A steel frame above a false ceiling carries a hoisted workstation with people under it, and this part joins each of the frame's four posts to the concrete slab. The post is a 40 x 60 x 3 mm rectangular steel tube, closed at its lower end, and its axis is the datum. Two M12 x 25 screws with 24 mm washers, 2.5 mm thick, go up into slab anchors 62 mm either side of that axis, in the direction of the tube's 40 mm width. At least 12 mm of thread must be engaged. The worst post pulls down with 2.0 kN. It is dry indoors, and 64 are needed a year.

The pull has to spread from a small tube to two screws that a socket can still reach. A flat plate does it, laser-cut from S235 and welded to the post: 170 x 90 mm, with 13.5 mm holes at 124 mm. That leaves 30 mm between washer and tube.

Thickness is bounded from both sides. Each screw takes 1.0 kN, 42 mm from the tube's face, so the plate bends with 42 N m. At 7.94 mm its section modulus is 946 mm³ and the stress 44 MPa, a fifth of yield. The screw keeps 25 - 2.5 - 7.9 = 14.6 mm of thread; a 12.7 mm plate would leave 9.8.

The 10 mm hole in the middle opens the post, which would otherwise be sealed while it is welded and its coat is baked. Corners are rounded to 10 mm.

The model, in CadQuery:

```python
"""Ceiling foot."""

import cadquery as cq

THICK = 7.94
FOOT_SIZE = (170, 90)
FOOT_PITCH = 124
SIDES = (1, -1)  # right, left
radius = 10
cuts = [([(s * FOOT_PITCH / 2, 0) for s in SIDES], 13.5), ([(0, 0)], 10)]

result = (
    cq.Workplane("XY")
    .box(*FOOT_SIZE, THICK, centered=(True, True, False))
    .edges("|Z")
    .fillet(radius)
)
for places, diameter in cuts:
    holes = cq.Workplane("XY").pushPoints(places).circle(diameter / 2).extrude(THICK)
    result = result.cut(holes)
```
